We need the visible outlet housing on top of a pool cleaner. The owner grips it and turns it 77° to release the outlet, and the pump's jet leaves through it.

Take heights from the shell's top face. The shell has an 83.8 mm hole with two notches on the x axis, 97 mm over both and 23.5 mm wide, which let the twist lock's lugs through. Once locked, they must not leak water back to the pump, though trapped air has to escape. The throat tube is cemented into your part: 83 mm outside, 78 mm bore, its end 8 mm up. A grip ring with a plate 102 x 58 mm sits 10 mm up, held by two 2.9 mm screws at x ±46.5, and rises to 23 mm. Side covers stand at x ±117. Sun and chlorinated water.

The housing has to be a handhold, a socket and a lid over the notches at once, so I mould it as one ABS piece with a 2.5 mm wall, in a black, UV-stabilised grade, as plain ABS turns brittle in the sun. It is 152 x 112 mm and 25 mm high: long enough to turn by hand, clear of the side covers, and 2 mm higher than the ring.

The mouth is an oval of 104 x 89 mm that narrows slightly downward, so it draws from the mould and takes the ring's plate at the bottom. Under it, a socket 8 mm deep holds the throat against a shoulder. Two bosses take the ring's screws.

Two hoods on the x axis reach down to the shell and shut the notches, each with a 3 x 2 mm hole to bleed air. The skirt turns in by 1.7 mm over its lowest 4.5 mm, and the mould parts at that line. Only the outside turns in, so the wall thins to 0.9 mm at the foot. Four openings and six slots break up the top; they go right through it and let the bled air out.

The model, in build123d:

```python
"""Outlet cap. z points up, and the shell's top face lies at z = 273."""

from functools import cache
from math import acos, radians, sin, tan
from build123d import *

LOW_DRAFT = 0.6  # on ribs, bores and deep cores
TOP_Z = 273
PILOT = {2.9: 2.4, 3.5: 2.9, 4.2: 3.4}  # cored holes for thread-forming screws


def both(points):
    """Points (u, v) on a plane and their mirror images in u."""
    return [(s * y, z) for y, z in points for s in ((-1, 1) if y else (1,))]


def four(x, y):
    return [(a * x, b * y) for a in (1, -1) for b in (1, -1)]


def level(z):
    return Plane.XY.offset(z)


def rounded(corners):
    """A flat face through corners (u, v, radius)."""
    points, ends, edges = [Vector(u, v) for u, v, _ in corners], [], []
    for k, (point, (_, _, radius)) in enumerate(zip(points, corners)):
        back, on = (points[k - 1] - point).normalized(), (points[(k + 1) % len(points)] - point).normalized()
        half = acos(max(-1, back.dot(on))) / 2
        reach = radius / tan(half)
        ends.append((point + back * reach, point + (back + on).normalized() * radius * (1 / sin(half) - 1) if radius else None, point + on * reach))
    for (first, middle, last), after in zip(ends, ends[1:] + ends[:1]):
        if middle is not None:
            edges.append(Edge.make_three_point_arc(first, middle, last))
        edges.append(Edge.make_line(last, after[0]))
    face = Face(Wire(edges))
    return face if face.normal_at().Z > 0 else -face


def turned(points, axis=Axis.Z):
    """A solid of revolution: points are (radius, z) about z, or (radius, x) about x."""
    with BuildPart(mode=Mode.PRIVATE) as body:
        with BuildSketch(Plane.XZ if axis == Axis.Z else Plane.YX):
            Polygon(*points, align=None)
        revolve(axis=axis)
    return body.part


def lean(height, angle=LOW_DRAFT):
    """What a drafted wall gives way over its height."""
    return abs(height) * tan(radians(angle))


def posts(plane, places, d, height, mode=Mode.ADD, angle=LOW_DRAFT):
    """Round bosses or cored holes, d across on the plane and narrowing away from it; a negative angle widens them."""
    starts = [Plane(plane.from_local_coords((u, v, 0)), plane.x_dir, plane.z_dir * (1 if height > 0 else -1)) for u, v in places]
    add([Solid.make_cone(d / 2, d / 2 - lean(height, angle), abs(height), start) if angle else Solid.make_cylinder(d / 2, abs(height), start) for start in starts], mode=mode)


def pilots(plane, places, screw, depth):
    """Cored holes for thread-forming screws; they have their size 5 below the mouth."""
    posts(plane, places, PILOT[screw] + 2 * lean(5), depth, Mode.SUBTRACT)


def tapered(plane, u0, u1, v0, v1, height, angle=LOW_DRAFT, radius=0):
    """A block that stands on the plane and narrows away from it; radius rounds its upright corners."""
    (u0, u1), (v0, v1), ends = sorted((u0, u1)), sorted((v0, v1)), []
    for e, h in ((0, 0), (lean(height, angle), height)):
        r = max(radius - e, 0.3) if radius else 0
        ends.append(plane.offset(h) * rounded([(u0 + e, v0 + e, r), (u1 - e, v0 + e, r), (u1 - e, v1 - e, r), (u0 + e, v1 - e, r)]).outer_wire())
    return Solid.make_loft(ends, ruled=True)


def ribs(plane, boxes, height, mode=Mode.ADD, angle=LOW_DRAFT, radius=0):
    """Drafted ribs, blocks or pockets (u0, u1, v0, v1) that stand on the plane."""
    add([tapered(plane, *box, height, angle, radius) for box in boxes], mode=mode)


def sided(boxes):
    """Boxes (u0, u1, v0, v1) and their mirror images in u."""
    return [(s * u0, s * u1, v0, v1) for u0, u1, v0, v1 in boxes for s in (1, -1)]


def between(*sections):
    """A ruled solid through flat faces."""
    return Solid.make_loft([face.outer_wire() for face in sections], ruled=True)


def crop(x=(-400, 400), y=(-400, 400), z=(-400, 500)):
    return Solid.make_box(x[1] - x[0], y[1] - y[0], z[1] - z[0], Plane((x[0], y[0], z[0])))


THROAT_D, THROAT_WALL, THROAT_Z = 78, 2.5, (238, 281)
BAYONET_R = 47.5
BAYONET_W = 22
CAP_L, CAP_W, CAP_R, CAP_TOP, CAP_EDGE_Z, CAP_WALL = 152, 112, 19, 298, 287, 2.5
CAP_TUCK = (1.7, 4.5)  # the skirt turns in by so much over this height
MOUTH = (52, 44.5)  # half axes
CAP_POCKET = [(46, 30, 1.5), (55.5, 17.5, 1.5), (69, 21, 1.5), (68, 40, 4), (57, 43, 1.5)]
CAP_SLOTS = (-10, 0, 10)
RING_SCREW_X = 46.5
RING_Z = THROAT_Z[1] + 2


def cap_form(depth):
    with BuildPart(mode=Mode.PRIVATE) as form:
        add(tapered(level(TOP_Z - depth), depth - CAP_L / 2, CAP_L / 2 - depth, depth - CAP_W / 2, CAP_W / 2 - depth, 30, 3, CAP_R - depth))
        top, edge = CAP_TOP - depth, CAP_EDGE_Z - 2 - depth * 1.15
        extrude(Plane.XZ * rounded([(-80, 260, 0), (80, 260, 0), (80, edge, 0), (51, top, 45), (-51, top, 45), (-80, edge, 0)]), CAP_W, both=True, mode=Mode.INTERSECT)
        roof = [face for face in form.faces() if face.normal_at().Z > 0.5]
        fillet([edge for face in roof for edge in face.edges() if sum(edge in other.edges() for other in roof) == 1], 5 - depth)
    return form.part


def cap_well(grow, floor):
    return between(*[level(z) * Face(Wire.make_ellipse(MOUTH[0] + grow - lean(CAP_TOP - z, 2), MOUTH[1] + grow - lean(CAP_TOP - z, 1))) for z in (floor, CAP_TOP + 1)])


@cache
def make_outlet_cap():
    pockets = [rounded([(a * x, b * y, r) for x, y, r in CAP_POCKET]) for a, b in four(1, 1)]
    r = THROAT_D / 2
    with BuildPart() as cap:
        add(cap_form(0))
        chamfer(cap.edges().group_by(Axis.Z)[0], *CAP_TUCK, reference=cap.faces().sort_by(Axis.Z)[0])
        add(cap_form(CAP_WALL).cut(cap_well(CAP_WALL, THROAT_Z[1] - 0.5)), mode=Mode.SUBTRACT)
        add(cap_well(0, RING_Z), mode=Mode.SUBTRACT)
        posts(level(THROAT_Z[1]), [(0, 0)], THROAT_D + 2 * THROAT_WALL + 4.8, TOP_Z - THROAT_Z[1])  # socket for the throat
        floor, half = level(THROAT_Z[1]), BAYONET_W / 2 + 1.2
        hood = tapered(floor, r, BAYONET_R + 3.6, -half - 1.9, half + 1.9, TOP_Z - THROAT_Z[1], radius=2.5) - tapered(floor, 0, BAYONET_R + 1.6, -half, half, TOP_Z - THROAT_Z[1], -LOW_DRAFT)
        with PolarLocations(0, 2):  # hoods shut the shell's notches against the pump's suction, but for a bleed hole for the air
            add(hood - crop((BAYONET_R, CAP_L), (6, 9), (TOP_Z, TOP_Z + 2)))
        posts(floor, both([(RING_SCREW_X, 0)]), 6.6, TOP_Z - THROAT_Z[1])
        add(turned([(0, TOP_Z), (r + THROAT_WALL + 0.6, TOP_Z), (r + THROAT_WALL + 0.1, TOP_Z + 0.6), (r + THROAT_WALL, THROAT_Z[1]), (r, THROAT_Z[1]), (r, RING_Z), (0, RING_Z)]), mode=Mode.SUBTRACT)
        pilots(level(RING_Z), both([(RING_SCREW_X, 0)]), 2.9, -8.5)
        for pocket in pockets:
            extrude(level(CAP_EDGE_Z - 4) * pocket, 16, dir=(0, 0, 1), mode=Mode.SUBTRACT)
        ribs(level(CAP_TOP), sided([(57, 70, y - 2.2, y + 2.2) for y in CAP_SLOTS]), -15, Mode.SUBTRACT, 2, 1.8)
    return cap.part


result = make_outlet_cap()
```
